Design half of the insulating case for a four-pole 400 V, 800 A switch deck; two halves meet on the contact plane. Four a panel, 2,400 a year.

Datum: contact plane, first pole's middle; poles repeat every 80 mm in x. Each pole has two copper terminals, 10 mm thick, 24 wide inside, 40 wide from |y| = 72 out to 150, with 8 mm locating holes at y = ±79. A slider 36 × 9 mm enters from +x along y = 0 and moves 32 mm; its contacts reach 29.5 mm from the plane within |y| = 18, and 17 mm from there out to |y| = 46. In each pole they sweep x = -12.5 to 52.5. Arc plates, 1.5 mm thick, stand at x = 15.5, 20.5 and 25.5 in each pole, |y| = 26 to 64, reaching 30.9 mm from the plane; out to |y| = 48 they are notched and begin 19 mm from it, so that the contacts pass. M6 ties pass at x = -33, 47, 127, 207, 287, y = ±80. Depth per half: 35 mm.

Arc gas must leave along y, away from the operator.

An arc burns inside this case, so it is BMC, a glass-filled thermoset that doesn't melt, pressed in a heated mould.

All halves are alike. Turned over about the x axis, the 10.4 mm spigots round the ties at +y enter the sockets at -y of the other half. One mould therefore makes all 2,400.

Walls and floor are 4 mm, which leaves the chamber 31 mm deep: 1.5 mm beyond the contacts and just enough for the arc plates. These stand in slots 13 mm deep, and funnels at the mouths guide them in when the case is closed blind.

Pegs and seats locate the copper, and a channel 36.5 mm wide guides the slider. Windows in both end walls let the gas out along y. Barriers between the poles run out to |y| = 150, as far as the terminals. Upright faces have about 1° of draft, but the arc plates' slots only 0.5° and the tie holes 0.6°.

The part in build123d (millimetres):

```python
"""Deck shell. Half a deck, parted on the contact plane. Two of them trap the fixed contacts and arc plates and guide the spine."""

import math
from build123d import *

POLES = 4
POLE_PITCH = 80
POLE_STEPS = [(POLE_PITCH * i, 0) for i in range(POLES)]
SHELL_H, SHELL_Y, SHELL_WALL, DRAFT = 35, 90, 4, 1  # one of the two like halves of a deck
CHAMBER_X0 = -20.5  # from the pole's middle
CHAMBER_X1 = CHAMBER_X0 + POLE_PITCH - SHELL_WALL
SHELL_X0, SHELL_X1 = CHAMBER_X0 - SHELL_WALL, CHAMBER_X0 + POLES * POLE_PITCH
TIE_X, TIE_Y, TIE_BOSS, TIE_LUG = 47, 80, 7, 8
TIES = [(TIE_X + POLE_PITCH * i, s * TIE_Y) for i in range(-1, POLES) for s in (-1, 1)]
SPIGOT_D, SPIGOT_H = 10.4, 2.5  # round the ties at +y; they enter the other half's sockets at -y
DECK_SCREW, DECK_GRIP, NUT_POCKET = (49, 66), 7, 7.3  # four screws keep a deck shut until it is tied down
DECK_SCREWS = [(p + DECK_SCREW[0], s * DECK_SCREW[1]) for p, _ in POLE_STEPS[::POLES - 1] for s in (-1, 1)]
BAR_W = 40
BAR_T = 10
BAR_END = 20
TAB_ROOT = 72
PEG_Y = 79
PEG_D = 8
PEG_H = 4
TAB_HOLE_Y = 130
KNIFE_SEAT_W, KNIFE_SEAT_YS, PEG_SEAT_W = 17, (52, 57), 12
SPINE_W = 36
SPINE_T = 9
ARC_XS = (15.5, 20.5, 25.5)
ARC_T = 1.5
ARC_Y0 = 26
ARC_Y1 = 64
ARC_SEAT, ARC_FUNNEL, ARC_FUNNEL_ANGLE = 13, 3, 20  # deep slots keep the plates upright, and the other half's funnels find them
ARC_COMB_RIM, ARC_VENT_XS, ARC_VENT_H = (4, 3), (23, 32), 12
SLIP_FIT = 0.1
SLOT_PLAY = 0.15
CLEAR = {3: 3.4, 4: 4.5, 5: 5.5, 6: 6.6, 8: 9, 10: 11}
ON = (Align.CENTER, Align.CENTER, Align.MIN)
UNDER = (Align.CENTER, Align.CENTER, Align.MAX)
CUT = Mode.SUBTRACT


def span(x0, x1, y0, y1, radius=0, mode=Mode.ADD):
    """A rectangle in the open sketch, by its edges."""
    with Locations(((x0 + x1) / 2, (y0 + y1) / 2)):
        if radius:
            RectangleRounded(abs(x1 - x0), abs(y1 - y0), radius, mode=mode)
        else:
            Rectangle(abs(x1 - x0), abs(y1 - y0), mode=mode)


def deck_outside():
    with BuildPart() as block:
        with BuildSketch() as outline:
            span(SHELL_X0, SHELL_X1, -SHELL_Y, SHELL_Y)
            for s in (-1, 1):
                span(TIE_X - POLE_PITCH - TIE_LUG, SHELL_X0, s * (2 * TIE_Y - SHELL_Y), s * SHELL_Y)  # lugs for the end screws
            with Locations(*POLE_STEPS[1:]):
                with Locations((-POLE_PITCH / 2, 0)):
                    Rectangle(SHELL_WALL, 2 * (TAB_HOLE_Y + BAR_END))  # barriers between the terminals
            fillet(outline.vertices(), 1.5)
        extrude(amount=-SHELL_H, taper=DRAFT)
        with BuildSketch(Plane.XY.offset(-SHELL_H)):  # pockets for a screw's head in one half and its nut in the other
            with Locations(*DECK_SCREWS):
                RegularPolygon(NUT_POCKET / 2 + (SHELL_H - DECK_GRIP) * math.tan(math.radians(DRAFT)), 6, major_radius=False, rotation=30)
        extrude(amount=SHELL_H - DECK_GRIP, taper=DRAFT, mode=CUT)
    return block.part


inside, floor = SHELL_Y - SHELL_WALL, SHELL_WALL - SHELL_H
with BuildPart() as shell:
    add(deck_outside())
    with BuildSketch() as chambers:
        with Locations(*POLE_STEPS):
            span(CHAMBER_X0, TIE_X - TIE_BOSS, -inside, inside)
            span(CHAMBER_X0, CHAMBER_X1, TIE_BOSS - DECK_SCREW[1], DECK_SCREW[1] - TIE_BOSS)
        with Locations(*POLE_STEPS[1:-1]):
            span(CHAMBER_X0, CHAMBER_X1, TIE_BOSS - TIE_Y, TIE_Y - TIE_BOSS)
        fillet(chambers.vertices(), 3)
    extrude(amount=floor, taper=DRAFT, mode=CUT)
    with BuildSketch(Plane.XY.offset(floor)):  # seats under each fixed contact
        with Locations(*POLE_STEPS):
            for s in (-1, 1):
                span(-KNIFE_SEAT_W / 2, KNIFE_SEAT_W / 2, s * KNIFE_SEAT_YS[0], s * KNIFE_SEAT_YS[1], 1.5)
                span(-PEG_SEAT_W / 2, PEG_SEAT_W / 2, s * (PEG_Y - PEG_SEAT_W / 2), s * (inside + SHELL_WALL / 2), 1.5)
    extrude(amount=-floor - BAR_T / 2, taper=DRAFT)
    with BuildSketch(Plane.XY.offset(floor)):  # combs for the arc plates
        with Locations(*POLE_STEPS):
            for s in (-1, 1):
                span(ARC_XS[0] - ARC_COMB_RIM[0], ARC_XS[-1] + ARC_COMB_RIM[0], s * (ARC_Y0 - ARC_COMB_RIM[1]), s * (ARC_Y1 + ARC_COMB_RIM[1]), 2)
    extrude(amount=ARC_SEAT, taper=DRAFT)
    for depth, taper, mouth in ((ARC_SEAT, DRAFT / 2, 0), (ARC_FUNNEL, ARC_FUNNEL_ANGLE, 2)):  # slots, and their funnels
        with BuildSketch(Plane.XY.offset(floor + ARC_SEAT)):
            with Locations(*[(p + x, s * (ARC_Y0 + ARC_Y1) / 2) for p, _ in POLE_STEPS for x in ARC_XS for s in (-1, 1)]):
                Rectangle(ARC_T + 0.3 + mouth, ARC_Y1 - ARC_Y0 + 0.3 + mouth)
        extrude(amount=-depth, taper=taper, mode=CUT)
    with BuildSketch():  # the terminals pass the walls
        with Locations(*POLE_STEPS):
            for s in (-1, 1):
                span(-BAR_W / 2 - 0.2, BAR_W / 2 + 0.2, s * TAB_ROOT, s * (SHELL_Y + 1))
    extrude(amount=-BAR_T / 2, taper=DRAFT, mode=CUT)
    with BuildSketch():  # arc gas leaves along y, through both end walls
        with Locations(*POLE_STEPS):
            for s in (-1, 1):
                span(*ARC_VENT_XS, s * (inside - 2), s * (SHELL_Y + 1))
    extrude(amount=-ARC_VENT_H, taper=DRAFT, mode=CUT)
    with BuildSketch():  # the spine's guide
        span(0, SHELL_X1 + 1, -SPINE_W / 2 - 0.25, SPINE_W / 2 + 0.25)
    extrude(amount=-SPINE_T / 2 - SLOT_PLAY, taper=DRAFT, mode=CUT)
    with BuildSketch(Plane.XY.offset(-BAR_T / 2)):
        with Locations(*[(p, s * PEG_Y) for p, _ in POLE_STEPS for s in (-1, 1)]):
            Circle(PEG_D / 2 - SLIP_FIT)
    extrude(amount=PEG_H, taper=DRAFT)
    with Locations(*[(x, y) for x, y in TIES if y > 0]):
        Cone(SPIGOT_D / 2, SPIGOT_D / 2 - 0.2, SPIGOT_H, align=ON)
    with Locations(*[(x, y) for x, y in TIES if y < 0]):
        Cone(SPIGOT_D / 2, SPIGOT_D / 2 + SLOT_PLAY, SPIGOT_H + 0.5, align=UNDER, mode=CUT)
    with Locations(*[(x, y, SPIGOT_H) for x, y in TIES]):
        Cone(CLEAR[6] / 2, CLEAR[6] / 2 + 0.4, SHELL_H + SPIGOT_H, align=UNDER, mode=CUT)
    with Locations(*DECK_SCREWS):
        Cone(CLEAR[4] / 2, CLEAR[4] / 2 + SLOT_PLAY, DECK_GRIP, align=UNDER, mode=CUT)

result = shell.part
```
